A 6 mm wide belt inside a wafer robot's forearm needs a tensioning roller, hung from the forearm's roof, with only 9.5 mm between the roof and the floor cover. The roller is a 10 × 19 × 7 mm ball bearing running on the belt's back, and the belt lies 2 to 8 mm below the roof. Design what carries the bearing. It fixes to one M3 thread, 6 mm deep, and must let the bearing's centre shift 4 mm across the belt to tighten it, then lock from below. Side load is about 60 N at most. 300 a year.

Height decides this one. The bearing has to sit 1.5 to 8.5 mm below the roof to cover the belt, which leaves 1 mm to the floor cover, so no screw head may stick out past it.

The journal therefore stops at 6.8 mm, short of the bearing's face, and an M3 button head sits inside the bearing's bore. The screw hole is 2 mm off centre, so half a turn gives the 4 mm; the 5.7 mm head still fits within the 10 mm bore. A 2 mm hole on the other side takes a rod to turn the pin.

A 12.5 mm foot, 1.5 mm thick, spaces the bearing off the roof and touches only its inner ring. The ring is held with retaining compound in 0.02 mm of play.

At 60 N the belt tries to turn the pin with 0.12 N m, which one tightened M3 holds by friction. It is turned from 303, then drilled off centre.

The part in FreeCAD (millimetres):

```python
"""Fore idler pin, drawn upside down: its foot stands on z = 0, the forearm's roof, and z runs down from there."""

import FreeCAD as App
import Part
from FreeCAD import Vector

CLEAR_M3 = 3.4
B63800_BORE = 10
BOND = 0.02  # play of a seat for retaining compound
THROW = 2
FOOT_D, FOOT_TOP = 12.5, 1.5
SEAT_D, LENGTH = B63800_BORE - BOND, 6.8
EDGE = 0.2
TOMMY_D, TOMMY_X = 2, 2.8


def rod(x, d, z0, z1):
    return Part.makeCylinder(d / 2, z1 - z0, Vector(x, 0, z0))


foot = rod(0, FOOT_D, 0, FOOT_TOP)
foot = foot.makeChamfer(EDGE, [e for e in foot.Edges if isinstance(e.Curve, Part.Circle)])

seat = rod(0, SEAT_D, FOOT_TOP, LENGTH)
seat = seat.makeChamfer(EDGE, [e for e in seat.Edges if e.CenterOfMass.z > LENGTH - 0.01])

holes = [rod(-THROW, CLEAR_M3, 0, LENGTH), rod(TOMMY_X, TOMMY_D, 0, LENGTH)]

result = foot.fuse(seat).removeSplitter().cut(holes)
Part.show(result)
```
